- Needed: 20 a year, two for each manned multirotor.
- Job: props the inner end of a rear upper rotor arm from the cross arm below it. Both are 6061 aluminium beams, 25 wide, running across the craft.
- Datum: the craft's middle plane and the cross arm's top face. A vent hole in that face, 150 from the middle, must open into the brace.
- The upper arm's underside is 195 higher. The arm starts 210 from the middle and runs outward.
- The arm rests on a rail 360 from the middle. A rotor 760 from the middle lifts it with up to 140 N, which presses the inner end down.
- Dry hall, with vibration from the rotors.

The foot has to cover a vent at 150, but the arm above begins only at 210, so the brace must lean outward. At 22° its axis meets the arm at 229, and its inner edge at 215. That leaves 5 mm of arm for the weld bead.

The rail acts as a pivot: 140 x 400/131 gives 427 N down, or 461 N along the brace. On the 181 mm² of a 25 x 25 x 2 tube with rounded corners that is 2.5 MPa, so strength doesn't set the size. The 25 width does, because the side walls then stand over those of both beams.

I use 6061-T6 to weld to the same alloy. Both faces are level, so the two saw cuts are parallel, at 22° to square and 210 apart along the axis. One stop setting makes both sides' braces, since the piece can be turned round.

The model, in CadQuery:

```python
"""Tail brace, drawn with its axis along z and the origin in the middle of its foot, 150 from the craft's middle.

In place it is tipped 22 degrees toward +y, which is outward, and both cut faces come level.
"""

from math import cos, radians, sin
import cadquery as cq

BEAM_W, BEAM_H, BEAM_R = 25, 35, 2  # box section of rails and arms
WALL = 2  # of the frame's tubes
LEVELS = 230
BRACE_LEAN = 22
POST_L = LEVELS - BEAM_H


def box_section(plane, w, h, length):
    outer = cq.Workplane(plane).rect(w, h).extrude(length).edges("|Z").fillet(BEAM_R)
    inner = cq.Workplane(plane).rect(w - 2 * WALL, h - 2 * WALL).extrude(length)
    return outer.cut(inner)


lean = cq.Vector(0, -sin(radians(BRACE_LEAN)), cos(radians(BRACE_LEAN)))
tube = box_section(cq.Plane((0, 0, -BEAM_W)), BEAM_W, BEAM_W, LEVELS + 2 * BEAM_W)

# the slab between the two level cuts
levels = (
    cq.Workplane(cq.Plane((0, 0, 0), (1, 0, 0), lean))
    .rect(2 * BEAM_W, 2 * LEVELS)
    .extrude(POST_L)
)
brace = tube.intersect(levels)

result = brace
```
